Ahead of a floor scrubber's suction slot runs a blade that must let water and litter-free dirt in, yet keep enough of a seal for air to rush through. It is pressed by a strap against the front, hollow side of a steel wall; from the floor at the arc's centre, that face has a radius of 710 over 44 degrees either side, reaches from 35 to 86 high, and has M4 threads at 66 high at 0, 17 and 34 degrees each way. At work the squeegee sinks 3 mm, so the blade drags bent over wet concrete; 600 are fitted a year, plus spares.

The blade has to bend, wipe and wear, and be cheap to replace. Natural rubber 4 mm thick is supple and resists abrasion. It is cut flat on a steel-rule die and takes its curve from the wall, so no curved mould is needed.

It is 86 high: the upper part fills the wall's height for clamping, and 35 hangs free below the wall to bend. The ends stop with the wall at 44 degrees.

Six notches in the lower edge, 8 wide and 10 high, let the water in. They are 12 degrees apart, about 149 mm along the arc. With the squeegee sunk by 3 mm, the free rubber bends until its edge leans back by about 32 degrees, so roughly 8.5 mm of their height stays open, while the rubber between them still seals.

The five screw holes are 5 mm for M4, so the rubber can be laid on without stretching.

CAD program (FreeCAD, mm):

```python
"""Front blade. The origin is on the floor, 107 ahead of the arc's centre; +y points to the rear, z up."""

from math import cos, radians, sin

import FreeCAD as App
import Part
from FreeCAD import Vector

FRONT_ARC = (107, 710)
FRONT_SPAN = 44
FRONT_SCREWS = (-34, -17, 0, 17, 34)
NOTCHES = (-30, -18, -6, 6, 18, 30)
SQ_SCREW_Z = 66
BLADE_T = 4
STRAP_Z = (46, 86)

arc = FRONT_ARC
out = -BLADE_T
thick = BLADE_T
span = FRONT_SPAN
z = (0, STRAP_Z[1])
screws = FRONT_SCREWS
d = 5
notches = NOTCHES

r_in = arc[1] + out
r_out = r_in + thick
s, c = sin(radians(span)), cos(radians(span))
axis = (Vector(0, arc[0], 0), Vector(0, 0, 1))

outer_left = Vector(-r_out * s, arc[0] + r_out * c, z[0])
outer_mid = Vector(0, arc[0] + r_out, z[0])
outer_right = Vector(r_out * s, arc[0] + r_out * c, z[0])
inner_right = Vector(r_in * s, arc[0] + r_in * c, z[0])
inner_mid = Vector(0, arc[0] + r_in, z[0])
inner_left = Vector(-r_in * s, arc[0] + r_in * c, z[0])

profile = Part.Wire([
    Part.Arc(outer_left, outer_mid, outer_right).toShape(),
    Part.LineSegment(outer_right, inner_right).toShape(),
    Part.Arc(inner_right, inner_mid, inner_left).toShape(),
    Part.LineSegment(inner_left, outer_left).toShape(),
])
band = Part.Face(profile).extrude(Vector(0, 0, z[1] - z[0]))

screw_hole = Part.makeCylinder(
    d / 2, thick + 2, Vector(0, arc[0] + r_out + 1, SQ_SCREW_Z), Vector(0, -1, 0)
)
for a in screws:
    band = band.cut(screw_hole.rotated(*axis, a))

notch = Part.makeBox(8, 30, 20, Vector(-4, arc[0] + arc[1] - 15, -10))
for a in notches:
    band = band.cut(notch.rotated(*axis, a))

result = band
Part.show(result)
```
